Keeps dust and splashes out where a plastic cap closes a robot joint's housing.
- Housing rim: flat, cut at 14° across a round barrel, so it is an oval, 124.5 × 120.8 mm outside. The land is 3.4 mm wide at its narrowest.
- Cap: its ledge stops 1 mm above the rim, set by screw posts and not by the seal. Four screws hold it, and the plastic must not be bent by the seal's push.
- The cap comes off for service, and the seal should stay on the housing.
- IP54, indoors.
- 6,000 a year.

The gap is fixed at 1 mm by the posts, so the seal has to fill it with little force and make up for unevenness in a moulded cap. Soft closed-cell EPDM foam does this; a solid rubber ring would push much harder on the plastic.

I take 1.5 mm sheet, squeezed by a third when the cap is on. An adhesive back holds it on the rim when the cap is lifted.

The outline follows the rim: 124.5 × 120.8 mm outside and 118.5 × 115 mm inside, about 2.9 mm wide. That leaves 0.4 mm or more of bare land on the inside, so the foam does not hang over the opening. It is a plain flat ring, cut on a steel-rule die.

CAD program (FreeCAD, mm):

```python
"""Large cap gasket."""

import math
import FreeCAD as App
import Part
from FreeCAD import Vector

RIM_DEPTH = 5  # of the rim that centres a flange
RIM_SLANT = 14
CORE_DRAFT = 1.2
GASKET = 1.5
RING_LAP = 0.5  # of the sliding ring on the housing's nose; pushed right back, it leaves the whole seam open for the spanner
LIP_GAP, LIP, LIP_STEP = 0.1, 0.8, 0.3  # a flange's lip: clear of the rim, its thickness, and the step that centres the sliding ring
SPANNER_LANE = 5
RING_TRACK = RIM_DEPTH + LIP_GAP + LIP  # from the coupling face
HEAD_SEAT = RING_TRACK + LIP_STEP  # the washers' tops
NOSE = LIP_STEP + SPANNER_LANE + RING_LAP  # of a housing: as long as the sliding ring


class Module:
    """The sizes that follow from those of a module."""

    def __init__(m):
        m.mouth = -m.front - NOSE
        m.face = m.mouth - SPANNER_LANE - HEAD_SEAT  # the output flange's face
        m.gear_front = m.face + m.flange_centre
        m.gear_back = m.gear_front + m.gear_length
        m.rib_front = m.gear_back + m.web


class Large(Module):
    r = 60  # barrel
    front = 60.5
    rim_z = 46
    flange_centre = 10
    # Strain-wave unit, hat type, size 25
    gear_length = 34
    wall, web = 4.8, 4


LARGE = Large()
RIM_BEAD = 0.4


def tan(degrees):
    return math.tan(math.radians(degrees))


def along_rim(r):
    return r / math.cos(math.radians(RIM_SLANT))


def core_r(m, z):
    """The cast wall's inside radius behind the gear."""
    return m.r - m.wall + (z - m.rib_front) * tan(CORE_DRAFT)


def cap_gasket_radii(m):
    """Across the rim, inside and outside."""
    return round(core_r(m, m.rim_z + m.r * tan(RIM_SLANT)) + 0.4, 1), m.r + RIM_BEAD


def elliptic_disc(r):
    edge = Part.Ellipse(Vector(0, 0, 0), along_rim(r), r).toShape()
    return Part.Face(Part.Wire([edge])).extrude(Vector(0, 0, GASKET))


m = LARGE

inner, outer = cap_gasket_radii(m)
piece = elliptic_disc(outer).cut(elliptic_disc(inner))

result = piece
Part.show(result)
```
